This fairing closes the back of a spraying drone's body and carries the rear end of its top deck. Measure from the centreline, where the frame's upright back face, 250 mm wide, meets its flat underside. Two bosses for 2.9 mm tapping screws open downward in that underside, 40 mm either side and 20 mm forward of the back face. The deck's lower edge lies 92 mm up. Its outline runs from 63 mm behind the face on the centreline, through 50 mm at 55 mm out and 28 mm at 62 mm out, to the face at 119 mm out. Two more 2.9 mm screws come down through the deck 40 mm either side, 43 mm behind the face, and seat 102 mm up, in cups whose undersides lie 99.8 mm up. The deck has a small moulding stub under its edge at the very back. Expect spray, sun and knocks in handling; 3,000 a year.

The shell has to follow an angular outline, reach under the frame and hold screws high above its floor. At 3,000 a year that suits one injection moulding. PA6-GF30 is stiff and takes tapping screws directly.

The shell is a 2.6 mm skin, open at the top and toward the frame, so it needs no back wall of its own. Its rear face draws in by 0.22 mm for each millimetre down, which gives the mould ample draft.

A lip 98 mm wide runs 31 mm forward under the frame and takes the two lower screws in 3.3 mm holes. The mould's gate is on the lip's front edge, where it is hidden. Two tall posts grow from the raked rear wall up to the deck screws, with 2.45 mm pilot holes 26 mm deep.

A notch 0.6 mm deep in the rear rim clears the deck's stub. Low ribs and a small flap lie under the floor, and the back has a shallow sunken panel.

The joints to the frame and the deck are not sealed, so spray gets in, and a closed floor would hold it. A 4 mm hole drains the floor, which is the lowest level inside. It lies on the centreline, 21 mm behind the frame's face, where it passes between the ribs.

CAD program (CadQuery, mm):

```python
"""Tail shell. The brief's datum lies at (0, 222, 402) here; y runs to the rear and z up."""

import math
import cadquery as cq

DRAFT = 0.6  # degrees, on every moulded wall
LEAN = math.tan(math.radians(DRAFT))
X, Y, Z = cq.Vector(1, 0, 0), cq.Vector(0, 1, 0), cq.Vector(0, 0, 1)
SIDES = (1, -1)
RAIL_TOP = 436
TAIL_BACK = 222
TAIL_STEP = 402
TAIL_TOP = 492
SKIN = 2.2
SHELL = 2.6
GASKET = 2
TAIL_TIP, TAIL_CORNER, TAIL_NECK, TAIL_WING, TAIL_RAKE, TAIL_WING_BOTTOM, TAIL_BROW = (0, 285), (55, 272), (62, 250), 119, 0.22, 428, 476
TAIL_SCREWS = (40, 202)
DECK = TAIL_TOP + GASKET
DECK_SCREW = (40, 265, 504)
TAIL_GRID, TAIL_GRID_Y, TAIL_GRID_DEPTH, WING_BORDER = (29, 4), (203, 219, 235, 251), 1.1, 101
TAIL_LIP, TAIL_FLAP, TAIL_FLAP_Y, TAIL_PANEL, TAIL_PANEL_DEPTH = (98, 191), ((23, 400), (16, 381)), 197, ((0, 458), (22, 437), (23, 395)), 0.6
SHELL_DRAIN, SHELL_DRAIN_Y = 4, 243  # midway between two ribs


def peg(d, start, way, length, draft=DRAFT):
    """A round boss or hole, d across at start."""
    end_radius = d / 2 - length * math.tan(math.radians(draft))
    return cq.Workplane(obj=cq.Solid.makeCone(d / 2, end_radius, length, cq.Vector(start), way))


def facet(at, out):
    """A point on a flat face and its outward normal."""
    return cq.Vector(at), cq.Vector(out).normalized()


def offset(face, by):
    at, out = face
    return at + out * by, out


def raked(a, b, rake, toward):
    """The facet under the edge a to b that draws in by rake for each millimetre down."""
    out = cq.Vector(b[1] - a[1], a[0] - b[0], 0).normalized()
    out = out * math.copysign(1, out.dot(toward))
    return facet(a, out - Z * rake)


def paired(*facets):
    return [*facets, *[facet((-at.x, at.y, at.z), (-out.x, out.y, out.z)) for at, out in facets]]


def hull(facets, wall=0.0, ends=()):
    """The body behind all facets, each set in by wall."""
    body = cq.Workplane("XY", origin=(0, 0, 400)).box(1000, 1000, 1000)
    for at, out in [*[offset(f, -wall) for f in facets], *ends]:
        body = body.cut(cq.Workplane(cq.Plane(origin=at, normal=out)).rect(4000, 4000).extrude(2000))
    return body


TAIL_FACE = facet((0, TAIL_BACK + 0.05, RAIL_TOP), Z * LEAN - Y)


def tail_edges():
    return [[(*p, DECK) for p in pair] for pair in ((TAIL_TIP, TAIL_CORNER), (TAIL_CORNER, TAIL_NECK), (TAIL_NECK, (TAIL_WING, TAIL_BACK)))]


def tail_shell_form(wall=0.0):
    back, flank, wing = tail_edges()
    ends = [facet((0, 0, DECK + wall), Z), offset(TAIL_FACE, wall)]

    def centre(step, z):
        sides = paired(
            offset(raked(*back, TAIL_RAKE, Y), -step),
            offset(raked(*flank, 0.08, X), -step),
            facet((TAIL_NECK[0] - step, 0, DECK), X - Z * 0.07),
        )
        return hull([*sides, facet((0, 0, z), Z * -1)], wall, ends)

    def wings(step, z):
        sides = paired(
            offset(raked(*wing, 0.05, Y), -step),
            facet((TAIL_WING - 7 - 2 * step, 0, DECK), X - Z * 0.05),
            facet((0, 0, z - 8), (0.15, 0, -1)),
        )
        return hull([*sides, facet((0, TAIL_NECK[1] + 1 - step, DECK), Y - Z * 0.05)], wall, ends)

    # A border frames the sunken panel of each wing
    border = hull(
        [
            raked(*wing, 0.05, Y),
            facet((TAIL_WING - 7, 0, DECK), X - Z * 0.05),
            facet((WING_BORDER, 0, DECK), X * -1 - Z * 0.02),
            facet((0, 0, TAIL_WING_BOTTOM - 12), (0.15, 0, -1)),
        ],
        wall,
        ends,
    )
    return (
        centre(0, TAIL_BROW)
        .union(centre(3, TAIL_STEP - SHELL))
        .union(wings(0, TAIL_BROW - 4))
        .union(wings(2, TAIL_WING_BOTTOM - 4))
        .union(border)
        .union(border.mirror("YZ"))
    )


def gate_relief():
    """A notch in the rim of the tail shell, under the gate of the deck."""
    flare = 2 * 1.6 * math.tan(math.radians(5))
    return (
        cq.Workplane("XY", origin=(0, TAIL_TIP[1] - 3, DECK + 1))
        .rect(12 + flare, 10 + flare)
        .extrude(-1.6, taper=5)
    )


def make_tail_shell():
    x, y, z = DECK_SCREW
    floor = TAIL_STEP - SHELL
    shell = tail_shell_form()

    # A lip runs forward under the frame and takes the screws
    lip_y = TAIL_LIP[1] + 38 / 2
    lip = (
        cq.Sketch()
        .rect(TAIL_LIP[0], 38)
        .vertices()
        .fillet(5)
        .reset()
        .push([(k * TAIL_SCREWS[0], TAIL_SCREWS[1] - lip_y) for k in SIDES])
        .circle(1.65, mode="s")
        .reset()
    )
    shell = shell.union(cq.Workplane("XY", origin=(0, lip_y, floor)).placeSketch(lip).extrude(SHELL))

    # A grid of low ribs under the floor, and the flap in front of it
    half, bars = TAIL_GRID
    rib_height = TAIL_GRID_DEPTH + 0.2
    cross_ribs = (
        cq.Workplane("XY", origin=(0, 0, floor + 0.2))
        .pushPoints([(0, rib_y) for rib_y in TAIL_GRID_Y])
        .rect(2 * half, 1.4)
        .extrude(-rib_height, taper=2)
    )
    long_ribs = (
        cq.Workplane("XY", origin=(0, (TAIL_GRID_Y[0] + TAIL_GRID_Y[-1]) / 2, floor + 0.2))
        .pushPoints([((half - 1) * (2 * k / (bars - 1) - 1), 0) for k in range(bars)])
        .rect(1.2, TAIL_GRID_Y[-1] - TAIL_GRID_Y[0])
        .extrude(-rib_height, taper=2)
    )
    (root, high), (tip, low) = TAIL_FLAP
    flap = (
        cq.Workplane("XY", origin=(0, TAIL_FLAP_Y, high))
        .rect(2 * root + 4, 2.2)
        .extrude(low - high, taper=1)
        .intersect(hull(paired(facet((root, 0, high), (high - low, 0, tip - root)))))
    )
    shell = shell.union(flap).union(cross_ribs).union(long_ribs)

    # A sunken panel in the back
    panel = (
        cq.Workplane("XZ", origin=(0, TAIL_TIP[1], 0))
        .polyline([*TAIL_PANEL, *[(-u, v) for u, v in reversed(TAIL_PANEL) if u]])
        .close()
        .extrude(TAIL_TIP[1] - TAIL_NECK[1])
        .cut(hull(paired(raked(*tail_edges()[0], TAIL_RAKE, Y)), 3 + TAIL_PANEL_DEPTH))
    )
    shell = shell.cut(tail_shell_form(SHELL)).cut(panel)

    # Screw bosses run from the deck into the wall
    seat = (x, y, z - SKIN)
    above = cq.Workplane("XY", origin=(0, 260, DECK)).box(120, 40, z - DECK, centered=(True, True, False))
    boss = peg(2.1 * 2.9 + 0.6, seat, Z * -1, 89.6, -DRAFT).intersect(tail_shell_form(SHELL / 2).union(above))
    pilot = peg(2.45, seat, Z * -1, 26, 0.55)
    shell = shell.union(boss).union(boss.mirror("YZ"))
    shell = shell.cut(pilot).cut(pilot.mirror("YZ")).cut(gate_relief())

    # A drain in the floor lets out the spray that passes the joints
    return shell.cut(peg(SHELL_DRAIN, (0, SHELL_DRAIN_Y, floor - 1), Z, SHELL + 2, -DRAFT))


result = make_tail_shell()
```
